- Datum: the axis of an M10 socket-head screw where it enters the flat top of a foam float, at the bow of an underwater vehicle. The screw ties the float down, and its head must bear on this part, not on foam. The key comes from above.
- Purpose: hold two strobe lights side by side, facing forward, and guard them from lines and knocks.
- Each strobe is 44 wide, 48 high and 40 mm deep, with a lens 4 mm proud in front. Two M4 threads, 10 mm deep and 24 mm apart across its width, lie about the middle of its underside.
- Flat float to use: 185 mm inboard, 47 outboard, 75 forward and 15 aft of the datum; 72 mm high.
- Seawater to 300 m.
- 12 a year.

A closed ring gives the strobes a floor, a roof and two sides in one piece. A slice of 130 x 70 x 4 mm box tube already has that shape, so it is sawn off and drilled in a jig. Bending and welding a guard would add work. 6061-T6 is light and stands up to the sea, but not where the bare metal touches the tie screw and the strobes' screws, which are of stainless steel: there it would corrode. So the hoop is anodised after drilling, which coats the holes and countersinks too, and the screws are set in insulating paste. The paste also goes under their heads, which can scratch the coating as they are tightened, and is renewed whenever a screw has been out.

The slice is 52 mm long. With the strobes centred in it, their lenses stay 2 mm behind its front edge. Inside it is 122 mm wide, enough for both strobes and the tie screw's head beside them.

The floor spreads the screw's pull over the foam. It has an 11 mm hole for the screw, and the roof has an 18 mm hole above it, through which the 16 mm head and the key pass. The strobes' M4 screws are countersunk from below, so the floor lies flat on the float.

The model, in CadQuery:

```python
"""Strobe hoop. The origin is the middle of the floor's underside; the datum, the tie screw's axis, is at x = 45, y = 13. x runs outboard, y aft, z up."""

import cadquery as cq

TIE_X = 345
BOW_TIES_Y = (-540, -300)
HOOP, HOOP_WALL, HOOP_DEEP, HOOP_AT = (130, 70), 4, 52, (300, -553)
STROBES_X = (-37, 10)
CLEAR = {3: 3.4, 4: 4.5, 5: 5.5, 6: 6.6, 8: 9, 10: 11, 12: 13.5, 16: 17}
SEAT = {4: 8, 5: 10, 6: 11, 8: 15, 10: 18}  # counterbores for ISO 4762
BASE = (True, True, False)

wide, high = HOOP
bolt = (TIE_X - HOOP_AT[0], BOW_TIES_Y[0] - HOOP_AT[1])
hoop = (
    cq.Workplane("XY")
    .box(wide, HOOP_DEEP, high, centered=BASE)
    .cut(
        cq.Workplane("XY", origin=(0, 0, HOOP_WALL))
        .box(wide - 2 * HOOP_WALL, HOOP_DEEP, high - 2 * HOOP_WALL, centered=BASE)
    )
    .faces(">Z")
    .workplane(origin=(0, 0, 0))
    .pushPoints([bolt])
    .cboreHole(CLEAR[10], SEAT[10], HOOP_WALL)
    .faces("<Z")
    .workplane(origin=(0, 0, 0))
    .pushPoints([(x + s * 12, 0) for x in STROBES_X for s in (1, -1)])
    .cskHole(CLEAR[4], 2 * 1.12 * 4, 90, depth=HOOP_WALL)
)

# Anodised after drilling; all screws are set in insulating paste
result = hoop
```
